Two of these discs, half a turn apart on opposed eccentrics, drive the output of a robot reducer. We need 20,000 a year, all to one drawing.

Positions are from the disc's centre.
1. It rolls inside 40 fixed pins of 4 mm on a 104 mm circle, orbiting by 0.9 mm, and advances one pin per orbit. The pins sit in half-round grooves of 4.005 mm.
2. Two cranks at (0, ±27.5) carry it. Rollers of 3 x 8 mm run on 20.5 mm eccentrics and directly in the disc.
3. Two posts, which turn with the output, pass through it. They fill radii 20 to 42 on the ±X sides, outside circles of 23 mm radius round the crank axes, with 4 mm corner radii.
4. A 21.5 mm shaft passes through the middle.
5. Both discs share 16.3 mm of axial room.
6. Each carries 417 N m in an emergency stop. Play at the pins goes straight into the joint's backlash, so pins and rollers are picked from 0.002 mm grades to set each unit's play.

Advancing one pin per orbit inside 40 pins means 39 lobes. The odd count lets the same disc, turned half round, serve on the opposed eccentric.

Rollers and pins both run on the disc itself, so it is 100Cr6, hardened right through. It is forged, turned and milled, then ground after the quench on faces, 26.5 mm crank bores and lobes. The lobes are ground from the finished bores, which keeps the two in step. The profile is relieved to leave, with the pins' 0.005 mm of play in their grooves, 0.02 mm at tips and roots but only 0.003 mm on the working flanks.

At 8 mm wide, two discs leave 0.3 mm of axial play in all. The windows clear the posts by 1.5 mm, so 0.6 mm remains at the end of the orbit. The 24 mm centre hole clears the shaft by 0.35 mm. It leaves a 2.25 mm web to each crank bore, the part's thinnest place. A 3 mm index hole makes every fixture take the disc the same way round.

CAD program (CadQuery, mm):

```python
"""Cycloid disc."""

import math
import cadquery as cq

EDGE = 0.5  # chamfer on the centre hole
SMALL_EDGE = 0.3
FINE_EDGE = 0.2
PINS = 40
LOBES = PINS - 1
PIN_CIRCLE = 104
PIN_D = 4
ECCENTRICITY = 0.9
DISC_W, DISC_HOLE = 8, 24
INDEX_AT, INDEX_D = (20, 37.5), 3  # for the pin of each fixture, so that a disc goes on only one way round
LOBE_SHIFT, LOBE_OFFSET = 0.055, 0.039  # profile relief: with the grooves' play, 0.02 at tips and roots and 0.003 on the flanks
ROLLER_D = 3
ECCENTRIC_D = 20.5
DISC_BORE = ECCENTRIC_D + 2 * ROLLER_D
CRANK_RADIUS = 27.5
POST_OUTER, POST_INNER, POST_FLANK, POST_CORNER = 42, 20, 23, 4  # radii; the discs keep a web of 8.25 between window and crank bore
WINDOW_GAP = ECCENTRICITY + 0.6
CRANKS = [(0, CRANK_RADIUS), (0, -CRANK_RADIUS)]


def through_hole(d, length, mouth=SMALL_EDGE):
    """A hole that is chamfered at both ends."""
    r = d / 2
    return (
        cq.Workplane("XZ")
        .polyline([(0, 0), (r + mouth, 0), (r, -mouth), (r, mouth - length), (r + mouth, -length), (0, -length)])
        .close()
        .revolve(360, (0, 0), (0, 1))
    )


def lobe_point(share):
    """The disc's edge, share lobes on from the root on +Y: the equidistant of a shortened epicycloid."""
    t = 2 * math.pi * share / LOBES
    way = lambda angle: cq.Vector(-math.sin(angle), math.cos(angle))
    radius = PIN_CIRCLE / 2 - LOBE_SHIFT
    normal = (way(t) * radius - way(PINS * t) * (ECCENTRICITY * PINS)).normalized()
    return way(t) * radius - way(PINS * t) * ECCENTRICITY - normal * (PIN_D / 2 - LOBE_OFFSET)


def posts(length, grow=0.0):
    """The carrier's two posts, or grown, the discs' windows."""
    flanks = cq.Workplane().pushPoints(CRANKS).circle(POST_FLANK - grow).extrude(-length)
    return (
        cq.Workplane()
        .circle(POST_OUTER + grow)
        .circle(POST_INNER - grow)
        .extrude(-length)
        .cut(flanks)
        .edges("|Z")
        .filter(lambda e: abs(e.Center().y) > 1)
        .fillet(POST_CORNER + grow)
    )


centre, crank_bore, windows = through_hole(DISC_HOLE, DISC_W, EDGE), through_hole(DISC_BORE, DISC_W, FINE_EDGE), posts(DISC_W, WINDOW_GAP)

# ground after hardening, from the finished crank bores
outline = cq.Workplane()
for lobe in range(LOBES):
    outline = outline.spline([lobe_point(lobe + (1 - math.cos(math.pi * k / 24)) / 2) for k in range(25)])

disc = outline.wire().extrude(-DISC_W)
disc = disc.faces("|Z").edges().chamfer(SMALL_EDGE)  # lead-in for the pins
disc = disc.cut(windows)
disc = disc.cut(cq.Workplane().center(*INDEX_AT).circle(INDEX_D / 2).extrude(-DISC_W))
disc = disc.cut(centre)
for x, y in CRANKS:
    disc = disc.cut(crank_bore.translate((x, y, 0)))

result = disc
```
